This is the top plate of a cargo quadcopter, on which two battery packs are strapped; they press down with up to 110 N. From its centre (x right, y to the nose, mm) it rests on M3 posts at (±56, ±63), (±23, ±68), (±19, -171) and (±22.5, 170). Two XT60 plugs, 15.7 × 8.2 with M2.5 screws 20.5 apart, come up at (±15, -152), and two upright tabs, 2 thick and 8.04 long, at (±10.5, 154). An optional satellite receiver needs M3 holes at (±18, 132) and M2 holes at (±5, 126) and (±5, 137). Straps are 20 mm webbing, 2 mm thick; electronics begin 6 mm below. Rotor discs of 330 mm turn just above, centred at (±210, ±210). The craft flies in dry air up to 35 °C, and 1,000 decks are needed a year.

Battery terminals pass through this plate, so I want an insulator that routes cleanly: phenolic laminate, 2 mm thick. The twelve posts spread the 110 N, and I expect about 1 mm of sag. That leaves 5 of the 6 mm below, enough for a 2 mm strap.

The outline is 126 mm wide in the middle and narrows toward both ends, away from the rotor discs. Six slots of 44 × 5 mm take the webbing and let it shift fore and aft to balance the packs.

Each plug has a keyed cut-out with 0.2 mm of play all round. Its screws stand in notches of that cut-out, since separate holes would leave a thin web. The slots for the tabs are 8 mm long, so the tabs are 0.04 tight and can't rattle. A round cutter can't leave square corners, so the slots are relieved sideways and both ends stay flat.

CAD program (FreeCAD, mm):

```python
"""Deck."""

import math

import FreeCAD as App
import Part
from FreeCAD import Vector

UP = Vector(0, 0, 1)
SIDES = (1, -1)
QUADRANTS = ((1, 1), (-1, 1), (-1, -1), (1, -1))  # front right, front left, rear left, rear right
M2_HOLE = 2.2
M25_HOLE = 2.7
M3_HOLE = 3.2
DECK_T = 2
TAIL_POST, NOSE_POST, WING_POST, BAY_POST = (19, -171), (22.5, 170), (56, 63), (23, 68)
WING_POSTS, BAY_POSTS = ([(sx * x, sy * y) for sx, sy in QUADRANTS] for x, y in (WING_POST, BAY_POST))
FREE_POSTS = [(s * x, y) for x, y in (TAIL_POST, NOSE_POST) for s in SIDES] + BAY_POSTS
STANDOFFS = WING_POSTS + FREE_POSTS
NOSE = [(27.5, 175, 3), (18.5, 175, 2.5), (13.5, 163.5, 16)]
DECK_HALF = [(11, -167, 5), (16, -176, 2), (22, -176, 3), (29, -164, 4), (29, -140, 3), (39, -132, 3), (39, -81, 16), (63, -70, 4),
             (63, 70, 4), (39, 81, 16), (39, 133, 3), (26.5, 143, 4), *NOSE]
DECK_END_SLOT = [(29, 71, 1.2), (35, 75, 1.2), (35, 129, 1.2), (29, 134, 1.2)]
DECK_WINDOW = [(31, -25, 2), (36, -19, 2), (36, 19, 2), (31, 25, 2), (26, 19, 2), (26, -19, 2)]
STRAP_SLOT, STRAP_X, STRAP_Y = (44, 5), 55.5, 34.5  # for 20 mm webbing
LEAD_HOLE, LEAD_HOLE_AT = 8, (10, 70)
GPS_HOLES = [(18, 132, M3_HOLE), (5, 126, M2_HOLE), (5, 137, M2_HOLE)]  # for an optional satellite receiver
CAMERA_W = 19
CHEEK_T = 2
TAB_L = 8
TAB_Y = 154
TAB_PLAY = 0.1
MORTISE_CUTTER = 1.5
CHEEK_X = (CAMERA_W + CHEEK_T) / 2
XT60_X = 15
XT60_Y = -152
XT60_SCREWS = 20.5
XT60_SHROUD = (15.7, 8.2)
XT60_PLAY = 0.2


def joined(arcs):
    """A face bounded by arcs (start, middle, end) and the straight lines between them."""
    edges = []
    for i, arc in enumerate(arcs):
        edges.append(Part.LineSegment(arcs[i - 1][2], arc[0]).toShape())
        edges.append(Part.Arc(*arc).toShape())
    return Part.Face(Part.Wire(edges))


def outline(corners):
    """A face through corners (x, y, radius)."""
    points = [Vector(x, y, 0) for x, y, _ in corners]
    arcs = []
    for i, (_, _, radius) in enumerate(corners):
        corner = points[i]
        back = (points[i - 1] - corner).normalize()
        ahead = (points[(i + 1) % len(points)] - corner).normalize()
        half_angle = back.getAngle(ahead) / 2
        setback = radius / math.tan(half_angle)
        inward = (back + ahead).normalize()
        middle = corner + inward * (radius / math.sin(half_angle) - radius)
        arcs.append((corner + back * setback, middle, corner + ahead * setback))
    return joined(arcs)


def round_end(x, y, r, side):
    """A half circle about (x, y) that bulges to one side in x."""
    return Vector(x, y - side * r, 0), Vector(x + side * r, y, 0), Vector(x, y + side * r, 0)


def slot(centres, width):
    """A slot along x, by the distance between the centres of its ends."""
    return joined([round_end(s * centres / 2, 0, width / 2, s) for s in SIDES])


def flipped(corners, sx=1, sy=1):
    return [(sx * x, sy * y, r) for x, y, r in corners]


def both_sides(half):
    return half + flipped(half[::-1], sx=-1)


def xt60_outline(grow=0):
    """The keyed shape of an XT60: the minus end is bevelled."""
    x, y, bevel, r = XT60_SHROUD[0] / 2 + grow, XT60_SHROUD[1] / 2 + grow, 2.4, 1 + max(grow, -0.5)
    return outline([(x, -y, r), (x, y, r), (bevel - x, y, r), (-x, y - bevel, r), (-x, bevel - y, r), (bevel - x, -y, r)])


def mortise():
    """The slot for a tab. Its corners are relieved sideways, so that both ends are flat."""
    x, y = TAB_SLOT[0] / 2, (TAB_SLOT[1] - MORTISE_CUTTER) / 2
    return joined([round_end(sx * x, sy * y, MORTISE_CUTTER / 2, sx)
                   for sx, sy in ((1, -1), (1, 1), (-1, 1), (-1, -1))])


def hole(x, y, d):
    return Part.makeCylinder(d / 2, DECK_T, Vector(x, y, 0))


TAB_SLOTS = [(s * CHEEK_X, TAB_Y) for s in SIDES]
TAB_SLOT = (CHEEK_T + TAB_PLAY, TAB_L)
XT60_PLACES = [(s * XT60_X, XT60_Y) for s in SIDES]

deck = outline(both_sides(DECK_HALF)).extrude(UP * DECK_T)

openings = []
for s in SIDES:
    for opening in (DECK_WINDOW, DECK_END_SLOT, flipped(DECK_END_SLOT, sy=-1)):
        openings.append(outline(flipped(opening, s)))
strap_slot = slot(STRAP_SLOT[0] - STRAP_SLOT[1], STRAP_SLOT[1]).rotated(Vector(0, 0, 0), UP, 90)
for x in (-STRAP_X, 0, STRAP_X):
    for s in SIDES:
        openings.append(strap_slot.translated(Vector(x, s * STRAP_Y, 0)))
for x, y in TAB_SLOTS:
    openings.append(mortise().translated(Vector(x, y, 0)))
for x, y in XT60_PLACES:  # the screws stand in notches of the cut-out: holes would leave a thin web
    openings.append(xt60_outline(XT60_PLAY).translated(Vector(x, y, 0)))
    openings.append(slot(XT60_SCREWS, M25_HOLE).translated(Vector(x, y, 0)))
cutters = [face.extrude(UP * DECK_T) for face in openings]

cutters += [hole(sx * LEAD_HOLE_AT[0], sy * LEAD_HOLE_AT[1], LEAD_HOLE) for sx, sy in QUADRANTS]
cutters += [hole(x, y, M3_HOLE) for x, y in STANDOFFS]
cutters += [hole(s * x, y, d) for x, y, d in GPS_HOLES for s in SIDES]

for cutter in cutters:
    deck = deck.cut(cutter)

result = deck.removeSplitter()
Part.show(result)
```
